When a sheet is bent off centre, one end of our press brake's ram tries to run ahead. A cross bar holds the ends level: a tube with two arms, each linked to the ram. Your part is the tube. From its middle, the arms' eyes, bored 168.4 and 38 thick, sit at ±1080. Solid journals close the ends; their collars meet the tube at ±1200, and their plugs, 142 in diameter, reach 50 in. The bearings are centred at ±1307. At worst one link pushes up and the other pulls down with about 100 kN, each on a 260 arm, which puts 25 kN m into the tube. Separate stops set the ram's final depth, so some twist is allowed, but no more than 5 mm at the arms' ends. The bar swings 36 degrees at each of 2 million strokes, among dust and scale. Yearly need: 300.

Twist decides the wall, since the eyes set the outside at 168. With 14 mm the shear is 25,000,000 x 84 / 40,500,000 = 52 N/mm2, and the arms' ends shift by 4.3 mm over the 2160 between them. A 7 mm wall would let them shift 7.6.

The links also bend the tube. At an arm, 83 kN from the bearing x 227 mm gives 78 N/mm2, about 120 together with the shear. S355 bears that and welds well; fatigue needs testing.

Thick-walled tube is cut to 2400 and turned at its ends. Each is bored to 142 for 52 mm, so the 50 mm plug can't touch bottom before its collar meets the tube. This bore starts 49 mm outside the arm, where no torque passes. An 11 mm bevel makes room for the seam to the journal. A 5 mm hole lets air out during welding. It sits at mid-length, where opposite link forces leave no bending. The full torque does pass there, and at the hole's edge it makes about 4 x 52 = 208 N/mm2; the 120 at an arm doesn't yet count the notch at its seam. S355 bears 208 once, but the fatigue test must cover the hole as well as the arms' seams.

The part in OpenSCAD (millimetres):

```openscad
// Torsion tube. Each end is bored for its journal and bevelled for the seam.

$fn = 360;

BAR_D = 168;
BAR_WALL = 14;
BAR_HALF = 1200;
PLUG_D = 142;
PLUG_L = 50;
BAR_BEVEL = 11;
VENT_D = 5;
eps = 1;

r = BAR_D / 2;
plug = PLUG_D / 2;

// corners (r, z) of the upper half, from the bore out to the skin
half = [
    [r - BAR_WALL, BAR_HALF - PLUG_L - 2],
    [plug, BAR_HALF - PLUG_L - 2],
    [plug, BAR_HALF],
    [plug + 2, BAR_HALF],
    [r, BAR_HALF - BAR_BEVEL]
];

module tube() {
    rotate_extrude()
        polygon(concat(
            half,
            [for (i = [len(half) - 1 : -1 : 0]) [half[i][0], -half[i][1]]]
        ));
}

difference() {
    tube();
    // lets the air out in welding
    rotate([0, 90, 0])
        cylinder(d = VENT_D, h = r + eps);
}
```
